- Mounting plate for controls in a vehicle's two cabinets, one in each. 100 a year.
- Datum: the plate's middle.
- It lies on two level frame tubes, each 50 high, centred 165 above and below, with M3 threads at ±180.
- It goes in through the door side, between posts 410 apart.
- Cabinet A: two 390 mm top-hat rails, 80 above and below the middle, M4 at ±185; about 7 kg of units.
- Cabinet B: an arm controller of 4.3 kg, M4 at ±152 and ±60, and a field module, M4 at ±91, 130 above the middle.
- Behind the plate there is no access once it is in.
- Dry, ventilated, shaken by driving.

The door opening fixes the width. At 396 mm the plate passes between the posts with 7 to spare on each side, already fitted with its units, so the wiring can start on the bench. It is 400 high and covers both tubes fully.

A flat sheet of 2 mm galvanised steel does the job. The tubes behind carry it, and zinc saves painting.

As nobody can reach behind it, the rails, the controller and the module are screwed into press-in M4 nuts. I cut the 5.4 mm holes for both cabinets into every plate, ten in all, and press nuts only where that cabinet needs them. One part number then serves both. The nuts stand 2 mm out at the back. The highest pair ends 6 below the upper tube, so the plate still lies flat. Four 4.2 mm holes take the M3 screws into the frame.

CAD program (build123d, mm):

```python
"""Electrical panel."""

import math
from collections import namedtuple
from functools import cache
from build123d import *

EAR = 12
PANEL_RAIL_Z, PANEL_SCREW_Y, PANEL, PANEL_T = (455, 785), 180, (396, 400), 2
DIN_RAIL_Z = (540, 700)
DIN_SCREW_Y = 185
CONTROLLER_HOLES = (304, 120)
FIELD_MODULE, FIELD_MODULE_Z = (170, 44, 30), 750
Z = Vector(0, 0, 1)
BOTH = (-1, 1)


def frame(origin, z=Z, x=None):
    return Plane(origin=origin, z_dir=z, x_dir=x).location


WIDE = {3: 4.2, 4: 5.3, 8: 10}  # holes that must find a thread in a weldment
CLINCH = {4: (5.4, 7.9, 2)}  # hole, body and height of a self-clinching nut
Bore = namedtuple("Bore", "at along d depth tap thread sink ream", defaults=(0, 0, 0, False))


def drilled(at, along, d, depth):
    return Bore(Vector(at), Vector(along), d, depth)


def outline(corners):
    """A face in XY through corners (x, y) or (x, y, radius)."""
    points, runs = [Vector(c[0], c[1]) for c in corners], []
    for k, (p, corner) in enumerate(zip(points, corners)):
        back, on = (points[k - 1] - p).normalized(), (points[(k + 1) % len(points)] - p).normalized()
        r, half = corner[2] if len(corner) > 2 else 0, math.radians(back.get_angle(on)) / 2
        runs.append((p + back * (r / math.tan(half)), p + (back + on).normalized() * (r / math.sin(half) - r), p + on * (r / math.tan(half))) if r else (p,))
    edges = []
    for run, following in zip(runs, runs[1:] + runs[:1]):
        if len(run) == 3:
            edges.append(Edge.make_three_point_arc(*run))
        if (following[0] - run[-1]).length > 1e-6:
            edges.append(Edge.make_line(run[-1], following[0]))
    face = Face(Wire(edges))
    return face if face.normal_at().Z > 0 else -face


@cache
def cutter(d, depth, tap, thread, sink):
    r, mouth = d / 2, (tap or d) / 2
    top = [(0, -0.5), (sink / 2 + 0.5, -0.5), (mouth, sink / 2 - mouth)] if sink else [(0, -0.5), (mouth, -0.5)]
    return Solid.revolve(Plane.XZ * outline(top + ([(mouth, thread), (r, thread)] if tap else []) + [(r, depth), (0, depth + 0.3 * d)]), 360, Axis.Z)


def drill(bores):
    add([frame(b.at, b.along) * cutter(b.d, b.depth, b.tap, b.thread, b.sink) for b in bores], mode=Mode.SUBTRACT)


def cross(half_x, half_y):
    return [(sx * half_x, sy * half_y) for sx in BOTH for sy in BOTH]


def ear_screws(size, at):
    return [(at[0] + s * (size[0] + EAR) / 2, at[1]) for s in BOTH]


PANEL_Z = sum(PANEL_RAIL_Z) / 2
PANEL_HOLES = ([drilled((s * DIN_SCREW_Y, z - PANEL_Z, PANEL_T), -Z, CLINCH[4][0], PANEL_T + 1) for s in BOTH for z in DIN_RAIL_Z]
               + [drilled((x, y, PANEL_T), -Z, CLINCH[4][0], PANEL_T + 1) for x, y in cross(CONTROLLER_HOLES[0] / 2, CONTROLLER_HOLES[1] / 2) + ear_screws(FIELD_MODULE, (0, FIELD_MODULE_Z - PANEL_Z))])
PANEL_SCREWS = cross(PANEL_SCREW_Y, PANEL_RAIL_Z[1] - PANEL_Z)

with BuildPart() as panel:
    with BuildSketch():
        RectangleRounded(*PANEL, 5)
        with Locations(PANEL_SCREWS):
            Circle(WIDE[3] / 2, mode=Mode.SUBTRACT)
    extrude(amount=PANEL_T)
    drill(PANEL_HOLES)

result = panel.part
```
